Four of these hold the thrusters off an underwater vehicle's hull, and crew lift the vehicle by them: 48 a year. Radii are from the hull axis; y runs aft from the collar's middle.

The collar is 200 mm across, from y −87 to 87. It has M5 threads at y −14, ±18.5° and y 30, ±15° from the arm's centreline. A 5 mm dowel stands 5 mm proud at y 60. The thruster's flat pad is at radius 205, centred at y −15, with four M3 threads on the diagonals of a 19 mm circle.

Its 6 mm lead enters at y −48.5 and ends in a 13 mm plug, on a connector at y −40 that reaches radius 130 with the plug. The thruster must come away with lead and plug. The lead has a spare turn between radii 135 and 185, which lets the arm lift 100 mm off the collar, so that fingers reach the plug.

Thrust is 52 N ahead or 40 N astern at radius 255. Lifting is 250 N sideways at radius 147. Sea water floods everything.

One piece has to be strut, handle and cable cover. Printed ASA gives the inner hollows without tooling at 48 a year, and stands sun and sea water.

The section is a drop shape, 58 mm thick and 146 mm long, for low drag. A 6 mm foot follows the hull and blends in at 4 mm radius. Thrust gives 52 × 0.155 = 8 N·m at the hull, or about 90 N on each of two screws 44 mm behind the others. The lift gives 12 N·m, about 100 N a screw.

A well up to 40 mm wide holds the plug and the lead's spare turn, and admits the driver for the pad screws, which go in from below. A 14 mm hole in its roof passes the 13 mm plug. A drain hole and side grooves at the hull flood and vent the well.

The hand hole flares outward from 49 by 54 mm at the middle. It leaves a 29 mm bar behind it to grip, and 5 mm of wall to the well. But 54 mm along the bar admits only two or three fingers, and a whole hand needs about 90 mm: too poor a hold for 250 N. The arm has no room for a hole that long, so each bar gets a loop of 25 mm webbing, with a handle at least 100 mm wide, and crew lift by that. The loop is hitched on for each lift, with the thrusters off, and must come off before the dive: left on, it could be drawn into the propeller.

CAD program (build123d, mm):

```python
"""Arm."""

import math
from build123d import *

HULL_D = 200
HULL_R = HULL_D / 2
DIAGONALS = [45 + 90 * k for k in range(4)]
CLEAR = {3: 3.4, 4: 4.5, 5: 5.5, 6: 6.6, 8: 8.4, 16: 16.5, 24: 24.5}
SINK = {4: 9.6, 5: 11.8}
DOWEL_Y, DOWEL_D, DOWEL_L, DOWEL_DEPTH = 60, 5, 12, 7
THRUSTER_R = 255
ARM_TOP = 194
ARM_FRONT_Y, ARM_FRONT_R = -36, 29
ARM_REAR_Y, ARM_REAR_R = 66, 15
ARM_ROUND = 13
FOOT_T, FOOT_ROUND, FOOT_BLEND = 6, 2.5, 4
FOOT_FRONT_Y, FOOT_FRONT_R = -41, 45
FOOT_REAR_Y, FOOT_REAR_R = 54, 31
FOOT_SCREWS = [(y, way * angle) for y, angle in ((-14, 18.5), (30, 15)) for way in (1, -1)]
GRIP_Z = 147
GRIP_ROWS = ((0, 3, 52, 54), (10, 1, 55, 57), (20, -8, 64, 68), (30, -30, 78, 82))  # hand hole: x, front, rear, height; a webbing loop goes through it and round the bar for each lift
WELL_D, WELL_NOSE_D = 40, 26  # room for the motor's plug and the driver
WELL_TOP = 189
PEDESTAL_W = 30
PRINT_PLAY = 0.2
LEAD_HOLE_Y, LEAD_HOLE_D = -45.5, 14  # passes the motor's plug
DRAIN_D, DRAIN_DEPTH = 5, 2  # a hole ahead and a groove to each side flood and vent the well
DUCT_Y = -37
PAD_R = 50
PAD_Z = 22
PAD_CIRCLE = 19
UP = (Align.CENTER, Align.CENTER, Align.MIN)


def drop(front_y, front_r, rear_y, rear_r, z):
    """A streamlined outline: two circles and their tangents."""
    lean = math.asin((front_r - rear_r) / (rear_y - front_y))
    with BuildSketch(Plane.XY.offset(z)) as sketch:
        for y, r in ((front_y, front_r), (rear_y, rear_r)):
            with Locations((0, y)):
                Circle(r)
        side = [(r * math.cos(lean), y + r * math.sin(lean)) for y, r in ((front_y, front_r), (rear_y, rear_r))]
        Polygon(*side, *[(-x, y) for x, y in side[::-1]], align=None)
    return sketch.sketch


def countersunk(size, depth):
    CounterSinkHole(CLEAR[size] / 2, SINK[size] / 2, depth, 90)


PAD_Y = DUCT_Y + PAD_Z
PAD_TOP = THRUSTER_R - PAD_R
PAD_HOLES = [(PAD_CIRCLE / 2 * math.sin(math.radians(a)), PAD_CIRCLE / 2 * math.cos(math.radians(a))) for a in DIAGONALS]
ARM_SCREWS = [Rot(0, angle, 0) * Pos(0, y, HULL_R + FOOT_T) for y, angle in FOOT_SCREWS]


def saddle(r):
    """The hull's skin at that radius, to cut a foot with."""
    return Solid.make_cylinder(r, 400, Plane((0, 200, 0), (0, 0, -1), (0, -1, 0)))


with BuildPart() as foot:
    extrude(drop(FOOT_FRONT_Y, FOOT_FRONT_R, FOOT_REAR_Y, FOOT_REAR_R, HULL_R - 20), 30)
    add(saddle(HULL_R + FOOT_T), mode=Mode.INTERSECT)
    fillet(foot.faces().sort_by(Axis.Z)[-1].edges(), FOOT_ROUND)
    add(saddle(HULL_R), mode=Mode.SUBTRACT)
    chamfer(foot.faces().sort_by(SortBy.AREA)[-1].edges(), 1)  # blunt edge on the hull
with BuildPart() as hand_hole:
    for x, front, rear, height in [(-x, *row) for x, *row in GRIP_ROWS[:0:-1]] + list(GRIP_ROWS):
        with BuildSketch(Plane.YZ.offset(x)):
            with Locations(((front + rear) / 2, GRIP_Z)):
                RectangleRounded(rear - front, height, 0.42 * min(rear - front, height))
    loft()
with BuildPart() as arm:
    extrude(drop(ARM_FRONT_Y, ARM_FRONT_R, ARM_REAR_Y, ARM_REAR_R, HULL_R - 10), ARM_TOP - HULL_R + 10)
    fillet(arm.edges().group_by(Axis.Z)[-1], ARM_ROUND)
    add(hand_hole.part, mode=Mode.SUBTRACT)
    with BuildSketch(Plane.XY.offset(ARM_TOP - 6)):  # pedestal under the duct
        with Locations((0, PAD_Y)):
            RectangleRounded(PEDESTAL_W, PEDESTAL_W + 4, 9)
    extrude(amount=PAD_TOP - ARM_TOP + 6, taper=6)
    add(foot.part)
    fillet([e for e in arm.edges(Select.NEW) if abs(math.hypot(e.center().X, e.center().Z) - HULL_R - FOOT_T) < 0.01], FOOT_BLEND)
    add(saddle(HULL_R), mode=Mode.SUBTRACT)
    extrude(drop(ARM_FRONT_Y, WELL_D / 2, PAD_Y, WELL_NOSE_D / 2, HULL_R - 10), WELL_TOP - HULL_R + 10, mode=Mode.SUBTRACT)
    with Locations((0, PAD_Y, PAD_TOP)):
        with Locations(*PAD_HOLES):
            Hole(CLEAR[3] / 2, 20)
    with Locations((0, LEAD_HOLE_Y, ARM_TOP)):
        Hole(LEAD_HOLE_D / 2, 10)
    with Locations(Pos(0, ARM_FRONT_Y, HULL_R) * Rot(90, 0, 0)):
        Cylinder(DRAIN_D / 2, 2 * FOOT_FRONT_R, align=UP, mode=Mode.SUBTRACT)
    with Locations(Pos(0, ARM_FRONT_Y) * Rot(90, 0, 0)):
        Cylinder(HULL_R + DRAIN_DEPTH, DRAIN_D, mode=Mode.SUBTRACT)
    with Locations(*ARM_SCREWS):
        countersunk(5, FOOT_T + 1)
    with Locations((0, DOWEL_Y, HULL_R)):
        Hole(DOWEL_D / 2 + PRINT_PLAY, DOWEL_L - DOWEL_DEPTH + 1)

result = arm.part
```
